- Position a ball plunger and a proximity sensor over a sliding outrigger beam.
- Datum: the beam's centreline; x outward from the cart's middle, y to the side, z up.
- It rests on a steel guide tube, 35 wide, whose top is at z = 27.5.
- Plunger: M10 x 1.5, 19 long, with a nylon patch on its thread, at x = 116, y = 0. Its nose stands at z = 25.6, and a hole in the tube clears it. Spring force is up to 45 N.
- Sensor: M12 x 1, 60 long, at x = 100, y = 29, beside the tube. Its face must stand 2 mm above an 8 mm pin, which lies across the beam at z = 0 and reaches out through the tube's side to y = 35. A nut 18 mm across flats locks it from above.
- Both are set by turning them, and must keep their place when the cart rolls over joints in the floor.
- Dry, indoors; 240 a year.

Both neighbours are set by their own threads and locked there, the plunger by its nylon patch and the sensor by its nut, so the part is simply a flat plate thick enough to thread. I use 6 mm mild steel: four turns for the M10 plunger and six for the fine M12 sensor. With 45 N on the plunger that is ample, and the plate can be welded straight onto the guide tube.

The outline is 40 x 53 mm. It lies on most of the tube's width and reaches out to y = 41, because the sensor hangs beside the tube. The nut is 20.8 mm over its corners and needs y = 39.4 and x = 89.6, so the plate's edges at 41 and 88 support it fully.

The outline is laser cut. The two holes are drilled and tapped afterwards in a jig, since their positions decide whether the ball meets its hole and the sensor its pin.

CAD program (build123d, mm):

```python
"""Lock plate."""

from functools import cache
from typing import NamedTuple
from build123d import *

PITCH = {2: 0.4, 3: 0.5, 4: 0.7, 5: 0.8, 6: 1, 8: 1.25, 10: 1.5, 12: 1}  # M12 is fine, for the sensors
TAP_DRILL = {2: 1.6, 3: 2.5, 4: 3.3, 5: 4.2, 6: 5, 8: 6.8, 10: 8.5, 12: 11}
SLEEVE = (35, 55)
RIG_TRAVEL = 220
STOP_PIN_X = -120
LOCK_PLATE = (88, 128, -12, 41)
LOCK_T = 6
DETENT_X = 116
PLUNGER = (10, 19)
RIG_SENSOR = (12, 60)
RIG_SENSOR_Y = 29


def top(z):
    return Plane.XY.offset(z)


def outline(points, plane=Plane.XY):
    """A closed sketch through (u, v) or (u, v, corner radius)."""
    with BuildSketch() as sketch:
        Polygon(*[p[:2] for p in points], align=None)
        for p in points:
            if len(p) > 2:
                fillet(sketch.vertices().sort_by_distance((*p[:2], 0))[0], p[2])
    face = sketch.face()
    return plane * (face if face.normal_at().Z > 0 else -face)


def window(u0, u1, v0, v1, r=0):
    return [(u, v, r) if r else (u, v) for u, v in ((u0, v0), (u1, v0), (u1, v1), (u0, v1))]


def block(x0, x1, y0, y1, z0, z1, r=0, mode=Mode.ADD):
    extrude(outline(window(x0, x1, y0, y1, r), top(z0)), z1 - z0, mode=mode)


class Holes(NamedTuple):
    """Like holes that enter a face. d: the drill, reamer or thread; depth: of the full diameter or thread."""
    face: Plane
    points: list
    d: float
    depth: float
    kind: str = "drill"  # or "tap", "ream"
    blind: bool = False
    counterbore: tuple = ()
    countersink: float = 0

    drill_d = property(lambda h: {"drill": h.d, "ream": round(h.d - 0.2, 1), "tap": TAP_DRILL.get(h.d)}[h.kind])
    drill_depth = property(lambda h: h.depth + h.blind * {"drill": 0, "ream": 1, "tap": 2.5 * PITCH.get(h.d, 0)}[h.kind])


def tapped(face, points, m, depth, blind=False):
    return Holes(face, points, m, depth, "tap", blind)


def bore(*groups):
    for h in groups:
        r, core = h.d / 2, h.drill_d / 2
        mouth = [(r, 0)]
        if h.counterbore:
            mouth = [(h.counterbore[0] / 2, 0), (h.counterbore[0] / 2, -h.counterbore[1]), (r, -h.counterbore[1])]
        if h.countersink:
            mouth = [(h.countersink / 2, 0), (r, r - h.countersink / 2)]
        end = [(core, -h.depth), (core, -h.drill_depth)] if h.blind and h.kind != "drill" else []
        section = outline([(0, 0), *mouth, (r, -h.depth), *end, (0, -h.drill_depth - 0.6 * core * h.blind)], Plane.XZ)
        tool = Solid.revolve(section, 360, Axis.Z)
        with Locations(*[Location(h.face) * Pos(*p) for p in h.points]):
            add(tool, mode=Mode.SUBTRACT)


def lock_plate_holes():
    face = top(SLEEVE[1] / 2 + LOCK_T)
    return [tapped(face, [(DETENT_X, 0)], PLUNGER[0], LOCK_T), tapped(face, [(STOP_PIN_X + RIG_TRAVEL, RIG_SENSOR_Y)], RIG_SENSOR[0], LOCK_T)]


@cache
def make_lock_plate(drilled=True):
    """Its ball plunger holds the beam in or out, and its sensor sees the stop pin when the beam is right out."""
    with BuildPart() as plate:
        block(*LOCK_PLATE, SLEEVE[1] / 2, SLEEVE[1] / 2 + LOCK_T, 3)
        bore(*lock_plate_holes() * drilled)
    return plate.part


result = make_lock_plate()
```
